The floor of a small servo case has to close the electrical chamber against dust and splashes, meeting the section above at z = 5.2 mm (z from the outer floor, x from the middle), where that section measures 39.2 × 19.7 mm outside and 17.6 mm between its side walls. Four 2 mm screws with 3.2 × 1.2 mm heads enter from below at x = ±17.05, y = ±7.3, their heads bearing at z = 1.5; a motor, 17 mm in diameter about x = −8.6, reaches down to z = 2.8 and its tags to z = 1.7 at x = −5.6; and a 17.2 mm wide circuit board, from x = 0.7 to 18.35, needs support under its long edges at z = 7.4. Through the +x end wall, centred at z = 3.55, goes a rubber lead sleeve with a neck of 6.4 × 3.7 mm between flanges 1.3 mm apart, to be squeezed 0.4 mm each way; 20,000 covers a year.

The cover is a shallow tray in PA6-GF30, injection moulded, with a 1.2 mm floor that leaves 0.5 mm under the motor's tags.

Four tongues, 0.9 mm thick and 3 mm long, rise from the floor to z = 7.4 at x = 2.6 and 12.6. They do two jobs: their outer faces fit between the side walls above with 0.03 mm a side, as tongues and walls are both drafted 0.5°, and their ends bear the board. A short lip at the −x end locates the cover there.

The notch in the +x wall is 6 × 3.3 mm and open at the top, so the sleeve drops in and the section above closes on it. That gives the 0.4 mm squeeze both ways without another clamp.

Along the rest of the seam two hard, flat rims meet, which would let splashes through with nothing between them. So the cover is fitted on a 0.5 mm bead of polyurethane sealant along the rim, passing inside the four screw holes and ending against the sleeve on both sides. The screws squeeze it to a thin film, and what comes out round the case is wiped off before it cures. Silicone won't do, as its vapour would foul the brushes of the motor shut in with it. The price is that the case no longer opens with a screwdriver alone: the seam has to be cut with a blade, and cleaned and sealed afresh on closing.

The screw heads sit in 3.5 mm counterbores, 1.5 mm deep, and end 0.3 mm below the surface. The outside is drafted 1.5° and its lower edge rounded 0.3 mm.

The part in FreeCAD (millimetres):

```python
"""Bottom cover."""

import FreeCAD as App
import Part
from FreeCAD import Vector
from math import radians, sqrt, tan

case_l, case_w, corner_r = 39.5, 20, 1.5  # at the upper seam, the top of the middle case, which is the section above this cover
lower_seam = 5.2
upper_seam = 23.2
seam_break = 0.12
wall_draft, bottom_draft = 0.5, 1.5
wall, floor_r = 1.2, 0.35
room_l, room_w = case_l - 2 * wall, case_w - 2 * wall
waist = (upper_seam - lower_seam) * tan(radians(wall_draft))  # what the middle case narrows by, a side
lip_t = 0.9
lip_h = 1
lip_play = 0.05
screw_x, screw_y, column_r = 17.05, 7.3, 2.2
screw_clear = 2.2
head_seat_d = 3.5
head_seat_z = 1.5
screw_places = [(i * screw_x, j * screw_y) for i in (-1, 1) for j in (-1, 1)]
edge_r = 0.3
board_z = 7.4
grip_xs = (2.6, 12.6)
grip_l = 3
notch_w = 6
notch_h = 3.3


def pad(length, width, x=0.0, y=0.0, r=0.0):
    """Corners (x, y, radius) of a rectangle, counterclockwise."""
    return [(x + i * length / 2, y + j * width / 2, r) for i, j in ((1, -1), (1, 1), (-1, 1), (-1, -1))]


def case_outline(inset=0.0):
    return pad(case_l - 2 * inset, case_w - 2 * inset, r=corner_r - inset)


def room_outline(length, width, r=0.6):
    """The inside of a case section, between its screw columns."""
    a, b = length / 2, width / 2
    p, q = screw_x - column_r, screw_y - column_r
    return [
        (a, q, r), (p, q, column_r), (p, b, r),
        (-p, b, r), (-p, q, column_r), (-a, q, r),
        (-a, -q, r), (-p, -q, column_r), (-p, -b, r),
        (p, -b, r), (p, -q, column_r), (a, -q, r),
    ]


def level_wire(corners, z, inset=0.0):
    """Closed wire at height z around square corners, with all its sides moved in by inset."""
    points = [Vector(x, y, z) for x, y, r in corners]
    rounds = []
    for i, (x, y, r) in enumerate(corners):
        to_last = (points[i - 1] - points[i]).normalize()
        to_next = (points[(i + 1) % len(points)] - points[i]).normalize()
        side = 1 if to_next.cross(to_last).z > 0 else -1  # -1 at an inside corner
        corner = points[i] + (to_last + to_next) * (side * inset)
        if r:
            r -= side * inset
        middle = corner + (to_last + to_next) * (r * (1 - sqrt(0.5)))
        rounds.append((corner + to_last * r, middle, corner + to_next * r, r))
    edges = []
    for i, (start, middle, end, r) in enumerate(rounds):
        if r:
            edges.append(Part.Arc(start, middle, end).toShape())
        edges.append(Part.LineSegment(end, rounds[(i + 1) % len(rounds)][0]).toShape())
    return Part.Wire(edges)


def drafted(corners, z, height, angle=wall_draft):
    """Extrusion up or down from a level outline that narrows by angle on its way."""
    inset = abs(height) * tan(radians(angle))
    return Part.makeLoft([level_wire(corners, z), level_wire(corners, z + height, inset)], True, True)


def make_bottom_cover():
    cover = drafted(case_outline(waist), lower_seam, -lower_seam, bottom_draft)
    # the flat rim takes a 0.5 mm bead of polyurethane sealant at assembly, inside the screw holes
    cover = cover.makeChamfer(seam_break, [e for e in cover.Edges if e.CenterOfMass.z > lower_seam - 0.01])
    cover = cover.makeFillet(edge_r, [e for e in cover.Edges if e.CenterOfMass.z < 0.01])
    room = drafted(room_outline(room_l - 2 * waist, room_w - 2 * waist), lower_seam, wall - lower_seam)
    room = room.makeFillet(floor_r, [e for e in room.Edges if e.CenterOfMass.z < wall + 0.01])
    cover = cover.cut(room)

    # Four tongues locate the middle case and bear the board; a lip locates the motor end
    tongue_y, lip_x = (room_w - lip_t) / 2 - lip_play, (room_l - lip_t) / 2 - lip_play
    locators = [
        drafted(pad(grip_l, lip_t, x, j * tongue_y), board_z, wall - board_z, -wall_draft)
        for x in grip_xs
        for j in (-1, 1)
    ]
    lip = pad(lip_t, 2 * (screw_y - column_r - 1), -lip_x)
    locators.append(drafted(lip, lower_seam + lip_h, wall - lower_seam - lip_h, -wall_draft))
    cover = cover.multiFuse(locators).removeSplitter()

    # Notch for the strain relief
    cover = cover.cut(drafted(pad(3 * wall, notch_w, room_l / 2), lower_seam - notch_h, notch_h, -wall_draft))

    # Counterbored screw holes
    slope = tan(radians(wall_draft))
    hole_h = lower_seam - head_seat_z
    for x, y in screw_places:
        head_seat = Part.makeCone(head_seat_d / 2 + head_seat_z * slope, head_seat_d / 2, head_seat_z, Vector(x, y, 0))
        hole = Part.makeCone(screw_clear / 2, screw_clear / 2 + hole_h * slope, hole_h, Vector(x, y, head_seat_z))
        cover = cover.cut(head_seat).cut(hole)
    return cover.removeSplitter()


result = make_bottom_cover()
Part.show(result)
```
